A flat brushless motor sits in a round pod at the end of a drone's arm. This part holds the motor in the pod.

Requirements, from the rotor's axis:
- Seat: a flat ring, 66 mm inside and 90 mm outside diameter, in a cup of 92.5 mm bore. It has four M3 nuts at 39 mm radius, on the diagonals.
- Motor: up to 89 mm across, resting on top, with four M4 threads on a 40 mm circle, also on the diagonals. Its shaft end, up to 16 mm across, stands out below.
- The motor's screws come from below, through the pod's floor.
- Three motor leads with a 21 x 8 mm plug pass down on the side away from the arm.
- The motor needs cooling air from below.
- Load: 150 N upward, 3 N m about the axis.
- Rain gets in.
- 1,800 a year, without dedicated tooling.

The motor covers the whole plate, fixing screws included, so those are countersunk M3. The outside is 89.5 mm: as wide as the flat seat allows before the cup's bend begins.

Thrust enters at 20 mm radius and leaves at 39 mm, along four diagonal spokes. Each carries 37.5 N over 19 mm. At its narrowest a spoke is 11.6 mm wide, and at 3 mm thickness that gives 6 x 712 / (11.6 x 9) = 41 MPa, less than half of what phenolic laminate bears in bending. The sheet is light, doesn't corrode and is simply routed.

Between the spokes there is nothing to carry. Three sides become curved windows for air, and the fourth an open notch, 26 mm wide and 23 mm deep, through which the plug passes. A 20 mm hole clears the shaft.

CAD program (CadQuery, mm):

```python
"""Motor plate."""

import math
import cadquery as cq


def sin(degrees):
    return math.sin(math.radians(degrees))


def cos(degrees):
    return math.cos(math.radians(degrees))


M3_CLEAR = 3.4
M4_CLEAR = 4.5
M3_SINK_D = 6.72
MOTOR_PLATE_D, MOTOR_PLATE_T, MOTOR_RELIEF_D = 89.5, 3, 20  # motor mount for outrunners of the 87 to 89 mm class
MOTOR_CIRCLE, PLATE_SCREW_R = 40, 39  # stator pattern: four M4 on a 40 mm circle
MOTOR_WINDOW_R, MOTOR_WINDOW_W, MOTOR_WINDOW_ARC, WIRE_NOTCH_W, WIRE_NOTCH_L = 31.5, 17, 36, 26, 23
MOTOR_SCREWS, PLATE_SCREWS = ([(r * cos(a), r * sin(a)) for a in range(45, 360, 90)] for r in (MOTOR_CIRCLE / 2, PLATE_SCREW_R))


def motor_window(angle):
    half = MOTOR_WINDOW_W / 2
    inner, outer = MOTOR_WINDOW_R - half, MOTOR_WINDOW_R + half
    start, end = angle - MOTOR_WINDOW_ARC / 2, angle + MOTOR_WINDOW_ARC / 2

    def polar(r, a, along=0):
        return (r * cos(a) - along * sin(a), r * sin(a) + along * cos(a))

    return (
        cq.Workplane("XY")
        .moveTo(*polar(outer, start))
        .threePointArc(polar(outer, angle), polar(outer, end))
        .threePointArc(polar(MOTOR_WINDOW_R, end, half), polar(inner, end))
        .threePointArc(polar(inner, angle), polar(inner, start))
        .threePointArc(polar(MOTOR_WINDOW_R, start, -half), polar(outer, start))
        .close()
        .extrude(MOTOR_PLATE_T)
    )


wire_notch = (
    cq.Workplane("XY")
    .center(MOTOR_PLATE_D / 2, 0)
    .rect(2 * WIRE_NOTCH_L, WIRE_NOTCH_W)
    .extrude(MOTOR_PLATE_T)
    .edges("|Z")
    .fillet(5)
)

plate = (
    cq.Workplane("XY")
    .circle(MOTOR_PLATE_D / 2)
    .circle(MOTOR_RELIEF_D / 2)
    .extrude(MOTOR_PLATE_T)
    .cut(wire_notch)
)
for angle in (90, 180, 270):  # cooling air
    plate = plate.cut(motor_window(angle))

result = (
    plate.faces(">Z")
    .workplane(origin=(0, 0, MOTOR_PLATE_T))
    .pushPoints(MOTOR_SCREWS)
    .hole(M4_CLEAR)
    .faces(">Z")
    .workplane(origin=(0, 0, MOTOR_PLATE_T))
    .pushPoints(PLATE_SCREWS)
    .cskHole(M3_CLEAR, M3_SINK_D, 90)
)
```
